Link between the shoulder and elbow of a desktop robot arm, 200 a year, used indoors. The two axes are parallel, 114.5 mm apart. Distances y are from the arm's middle plane.

- At each axis, far side: a servo horn, hub 7 mm, with one arm 1.5 mm thick reaching 16.4 mm, outer face at y +22.7. The servo shaft has an M2 thread.
- At each axis, near side: a fixed stub from a wall at y -19.3 to a 7.2 mm head at y -24.8. Its neck is 4.8 mm, with flats 4.0 mm apart as far as y -22.9. When fitted, the flats point forward, 40° towards the nearer end of the link.
- The turret's top rear edge is 23.0 mm from the lower axis, and the link swings past it.
- The forearm turns on the upper axis between the rails. There it is 38.6 mm wide and 13.2 mm deep, centred on the axis, and it folds down in front to 34.5° from the link.
- Two flat leads, 3.6 x 1.2 mm, run down the middle and must not fall out.
- Torque: 0.10 N m at either end. Every gram loads the shoulder.

The stub's head rules out a closed eye, so each near end is an open hook with a 5.2 mm eye and a 4.3 mm mouth. It passes the flats while the link stands 1.8 mm off the horn, then slides on to the round neck. Each far end has a horn recess 1.2 mm deep and a screw hole.

Two rails of 3 x 12.5 mm carry the load. Under the recess 1.8 mm is left, and 100 N mm / (1.8 x 12.5² / 6) gives about 2 N/mm², so strength isn't the limit. The rails crank inward between the ends.

Three pairs of thin rungs tie them. The lowest pair starts 24.3 mm above the lower axis, clear of the turret. The top pair ends 21.6 mm below the upper axis, which clears the folded forearm by about 0.6 mm. Front and rear rungs stand 8.5 mm apart, and the leads run between them.

The link is PLA, printed on the rails' edges so that layers run lengthwise, with 10% infill for low mass.

The model, in CadQuery:

```python
"""Upper arm."""

import cadquery as cq

RUN = 0.2               # round a pivot
HORN_FIT = 0.15         # round a horn
LEAD_IN = 0.4
CLEAR = 2.4             # for 2 mm screws
SERVO_H = 30.8
HORN_HUB = 7
HORN_T = 1.5
HORN_REACH, HORN_ROOT, HORN_TIP = 14.5, 5.4, 3.8
HORN_FACE = SERVO_H + HORN_T
UPPER_L = 114.5
BAY_Y = -9.6            # bottom of the servo
FORK_Y = 24.5
PIN_D = 4.8
RAIL_W, RAIL_T, RAIL_EDGE, RAIL_BLEND = 12.5, 3, 0.7, 3
WAIST_Y = 17.8
CRANKS = (26.3, 36.6, 80.1, 89.8)
RAIL_END = 7.2
RUNGS, RUNG_H, RUNG_T, RUNG_EDGE = (25.6, 59, 91.6), 2.6, 2, 0.4
HOOK_MOUTH, HOOK_TURN, HOOK_THROAT, HOOK_LIP = 4.3, 40, 5.4, 2


def across(y, z=0):
    """The plane square to y, with x along x and its normal along +y."""
    return cq.Plane(origin=(0, y, z), xDir=(1, 0, 0), normal=(0, 1, 0))


def horn_outline(grow=0.0):
    root, tip = HORN_ROOT / 2 + grow, HORN_TIP / 2 + grow
    return (
        cq.Sketch()
        .circle(HORN_HUB / 2 + grow)
        .polygon([(0, -root), (HORN_REACH, -tip), (HORN_REACH, tip), (0, root), (0, -root)])
        .push([(HORN_REACH, 0)])
        .circle(tip)
        .reset()
        .clean()
    )


def horn_recess(mouth, depth):
    """The room for a horn, so deep under that plane, with its lead-in."""
    room = cq.Workplane(mouth).placeSketch(horn_outline(HORN_FIT)).extrude(-depth)
    lead_in = (
        cq.Workplane(mouth)
        .placeSketch(
            horn_outline(HORN_FIT + LEAD_IN),
            horn_outline(HORN_FIT).moved(cq.Location(cq.Vector(0, 0, -LEAD_IN))),
        )
        .loft(ruled=True)
    )
    return room.union(lead_in)


def hook_gap():
    """The eye of a hook, and its mouth along x between rounded lips."""
    half = HOOK_MOUTH / 2
    side = [(0, half), (HOOK_THROAT, half), (HOOK_THROAT + RAIL_T, half + RAIL_T)]
    points = [(x, -y) for x, y in side] + side[::-1]
    return (
        cq.Sketch()
        .polygon(points + points[:1])
        .vertices(">>X[1]")
        .fillet(HOOK_LIP)
        .reset()
        .circle(PIN_D / 2 + RUN)
        .clean()
    )


stations = [(FORK_Y, -RAIL_END), (FORK_Y, CRANKS[0]), (WAIST_Y, CRANKS[1]), (WAIST_Y, CRANKS[2]), (FORK_Y, CRANKS[3]), (FORK_Y, UPPER_L + RAIL_END)]
inner = [(y - RAIL_T, z) for y, z in stations]

# Two cranked rails with round ends
ends = (
    cq.Workplane("XZ", origin=(0, 0, UPPER_L / 2))
    .slot2D(UPPER_L + 2 * RAIL_END, RAIL_W, 90)
    .extrude(-2 * FORK_Y)
)
arm = (
    cq.Workplane("YZ", origin=(-RAIL_W / 2, 0, 0))
    .polyline(stations + inner[::-1])
    .close()
    .extrude(RAIL_W)
    .edges("|X")
    .edges(cq.selectors.BoxSelector((-RAIL_W, 0, 0), (RAIL_W, 2 * FORK_Y, UPPER_L)))
    .fillet(RAIL_BLEND)
    .intersect(ends)
    .edges("not (|X or |Y)")
    .fillet(RAIL_EDGE)
    .mirror("XZ", union=True)
)

# Three pairs of rungs; the leads run between front and rear
for z, y in zip(RUNGS, (FORK_Y, WAIST_Y, FORK_Y)):
    rungs = (
        cq.Workplane("XY", origin=(0, 0, z))
        .rarray(RAIL_W - RUNG_T, 1, 2, 1)
        .box(RUNG_T, 2 * y - RAIL_T, RUNG_H)
        .edges("|Y")
        .fillet(RUNG_EDGE)
    )
    arm = arm.union(rungs)

for z, way in ((0, 1), (UPPER_L, -1)):
    # Near rail: an open hook round the stub
    hook = across(-FORK_Y, z).rotated((0, 0, way * HOOK_TURN))
    arm = arm.cut(cq.Workplane(hook).placeSketch(hook_gap()).extrude(RAIL_T))
    # Far rail: horn recess and screw hole
    mouth = cq.Plane(origin=(0, FORK_Y - RAIL_T, z), xDir=(0, 0, way), normal=(0, -1, 0))
    arm = arm.cut(horn_recess(mouth, BAY_Y + HORN_FACE - FORK_Y + RAIL_T))
    arm = arm.cut(cq.Workplane(across(FORK_Y, z)).circle(CLEAR / 2).extrude(-RAIL_T))

result = arm
```
